Design the bottom of a sheet-steel console, through which it is held down. Inside its walls there are 420 mm across and 350 front to back; the two front corners are bends with a 2 mm inside radius. Measured from the front wall's inner face and the centre line, M8 screws go down into the plinth at 55 and 235 mm back, 110 either side. Cables rise through a 150 x 100 opening in the plinth, centred 145 mm back. Someone may lean on the console with 300 N, 1,005 mm above this part, from any side. Yearly need: 50.

Leaning gives 300 x 1.005 = 302 N m. Pulled forward, the console pivots on its front edge, and each rear screw holds about 600 N. That screw is 100 mm from the side wall. Taking a 200 mm wide strip of plate, the stress is about 72 N/mm² at 5 mm thickness. At 2 mm it would be some 450, far past the yield of S235, so the floor is thicker than ordinary cabinet sheet.

It is a flat plate, 420 by 350 mm, laser cut and welded to the walls. The front corners are chamfered by 5 mm to clear the bends. The cable opening matches the plinth's, with 15 mm corner radii. Four 9 mm holes take the M8 screws with some play, which lets the console find its nuts.

CAD program (OpenSCAD, mm):

```openscad
// Console floor. Its underside is z = 0; the front wall's inner face is at y = -1495, and +y runs toward the back.

$fn = 96;

CLEAR_8 = 9;  // ISO 273, medium
DESK_X = 212;
DESK_FRONT = -1497;
DESK_BACK = -1143;
DESK_T = 2;
DESK_BOLTS = [for (x = [-110, 110], y = [-1440, -1260]) [x, y]];
DESK_DUCT = [150, 100];
DESK_DUCT_Y = -1350;
DESK_FLOOR_T = 5;

half = DESK_X - DESK_T;
front = DESK_FRONT + DESK_T;
back = DESK_BACK - DESK_T;
chamfer = 5;
duct_radius = 15;

module rounded_rectangle(size, radius) {
    offset(r = radius)
        square([size[0] - 2 * radius, size[1] - 2 * radius], center = true);
}

module outline() {
    polygon([
        [-half + chamfer, front],
        [half - chamfer, front],
        [half, front + chamfer],
        [half, back],
        [-half, back],
        [-half, front + chamfer]
    ]);
}

linear_extrude(DESK_FLOOR_T)
    difference() {
        outline();
        translate([0, DESK_DUCT_Y])
            rounded_rectangle(DESK_DUCT, duct_radius);
        for (at = DESK_BOLTS)
            translate(at)
                circle(d = CLEAR_8);
    }
```
